A servo swings a robot's shoulder through this lever and a link.

- Servo side: an aluminium disc horn, 20 mm across and 3 thick, with four M3 threads on a 14 mm circle. Its centre screw stands 2 mm above the face and is 5.7 mm across.
- Link side: a 608 bearing on an M8 × 20 countersunk screw, 33 mm from the servo's axis. The bearing's inner ring stands 8 mm above the horn's face, and nothing but that ring may be touched. The screw is driven from the link's side and reaches 8 mm past the ring.
- Torque at stall: 6.9 N m. Near one end of travel the link's force rises to 490 N. The controller ends a stall after 2 s.
- The lever comes off with a hex key.
- Dry room, up to 30 °C.
- Volume: 60 a year.

The lever is bent in its own plane and, because the link runs beside it, out of that plane too. I print it flat and solid in PLA, so that the layers carry both.

It is 7.5 mm thick, with a 0.5 mm boss that brings the inner ring to 8 mm and keeps the rest of the bearing clear. The outline tapers from a 12 mm radius at the horn to 10.5 at the pivot. Just outside the horn, 12 mm from the axis, the moment is 6.9 × 21 / 33 = 4.4 N m. On about 23 × 7.5 mm that gives 7 MPa, plus 3 from the link's pull. Of the link's 490 N, 6.9 / 0.033 = 209 N act across the lever and √(490² − 209²) = 443 N along it. These act at the bearing's middle, 11.5 − 3.75 = 7.75 mm above the lever's, and bend it out of its plane with 3.4 N m. On 23 × 7.5² / 6 = 216 mm³ that is 16 MPa more. The sum, at most 26 MPa, is about half of the 50 MPa or so that PLA bears along its layers: enough for a stall of 2 s, but not for a lasting load.

Four M3 × 8 screws sit in counterbores with 4.9 mm under their heads, so 3.1 mm reaches the 3 mm horn. Each takes 6.9 / (4 × 0.007) = 246 N from the torque, and up to 490 / 4 = 123 N more from the link's force. Those 369 N press on 3 × 4.9 mm of plastic with 25 MPa, which PLA also bears for 2 s. A 6 mm bore clears the centre screw.

The pivot's thin nut is pressed into a hexagonal pocket from the horn's side, with 4 mm of plastic between nut and bearing.

The model, in FreeCAD:

```python
"""Swing crank."""

import math
import FreeCAD as App
import Part
from FreeCAD import Vector

M3_CLEAR = 3.4
M3_SINK = 6.4
NUT_FLATS = {3: 5.5, 4: 7, 5: 8, 8: 13}
NUT_GRIP, NUT_FLOOR = 0.05, 4  # a nut's press fit, and what lies between a pivot's nut and its bearing
BORE = 8
RACE_BOSS = 12
RUN = 0.5
LEAD_IN = 0.5
HORN_PCD = 14
SWING_CRANK = 33
SWING_CRANK_T = 7.5
CRANK_T = 8.5


def polar(r, angle, about=(0, 0)):
    return about[0] + r * math.cos(math.radians(angle)), about[1] + r * math.sin(math.radians(angle))


def bearing_of(p, q):
    """The angle of the line from p to q."""
    return math.degrees(math.atan2(q[1] - p[1], q[0] - p[0]))


CRANK_PIVOT = Vector(SWING_CRANK, 0, SWING_CRANK_T + RUN)
HORN_SCREWS = [polar(HORN_PCD / 2, 45 + 90 * k) for k in range(4)]
CRANK_SCREWS = [Vector(*p, 4.9) for p in HORN_SCREWS]


def hexagon(flats, at):
    points = [at + Vector(*polar(flats / math.sqrt(3), 60 * k), 0) for k in range(6)]
    return Part.makePolygon(points + points[:1])


def bar(p, r, q, t):
    """Two circles and the tangents between them."""
    a, b = bearing_of(p, q), math.degrees(math.acos((r - t) / math.dist(p, q)))
    p1, p2, p3 = [Vector(*polar(r, angle, p), 0) for angle in (a + b, a + 180, a - b)]
    q1, q2, q3 = [Vector(*polar(t, angle, q), 0) for angle in (a - b, a, a + b)]
    curves = [Part.Arc(p1, p2, p3), Part.LineSegment(p3, q1), Part.Arc(q1, q2, q3), Part.LineSegment(q3, p1)]
    return Part.Face(Part.Wire([c.toShape() for c in curves]))


def nut_pocket(at, d, depth):
    """Runs toward -z from the nut's seat: it grips the nut there, and widens to lead it in."""
    tight, wide, grip = NUT_FLATS[d] - NUT_GRIP, NUT_FLATS[d] + 0.5, 0.4 * d
    sections = ((0, tight), (grip, tight), (grip + 0.8, wide), (depth, wide))
    return Part.makeLoft([hexagon(flats, at - Vector(0, 0, z)) for z, flats in sections], True, True)


def pivot_boss(part, at, depth, high, d=BORE, boss=RACE_BOSS):
    """A boss for a bearing's inner ring, and behind it a pocket for an ISO 4035 nut."""
    seat = at - Vector(0, 0, NUT_FLOOR)
    part = part.fuse(Part.makeCylinder(boss / 2, high, at - Vector(0, 0, high))).removeSplitter()
    part = part.cut(Part.makeCylinder(1.05 * d / 2, NUT_FLOOR, seat))
    return part.cut(nut_pocket(seat, d, depth - NUT_FLOOR))


def horn_pad(part):
    """Holes for a 25-tooth disc horn: its centre screw is the pilot."""
    holes = [Part.makeCylinder(3, CRANK_T + 1), Part.makeCone(3 + LEAD_IN, 3, LEAD_IN)]
    for p in CRANK_SCREWS:
        holes.append(Part.makeCylinder(M3_CLEAR / 2, 7, p - Vector(0, 0, 6)))
        holes.append(Part.makeCylinder(M3_SINK / 2, 5, p))
    for hole in holes:
        part = part.cut(hole)
    return part


crank = bar((0, 0), 12, (SWING_CRANK, 0), 10.5).extrude(Vector(0, 0, SWING_CRANK_T))
rim = [e for e in crank.Edges if abs(e.CenterOfMass.z - SWING_CRANK_T / 2) > 1]
crank = crank.makeChamfer(0.6, rim)
crank = pivot_boss(crank, CRANK_PIVOT, 9, RUN)
crank = horn_pad(crank)

result = crank.removeSplitter()
Part.show(result)
```
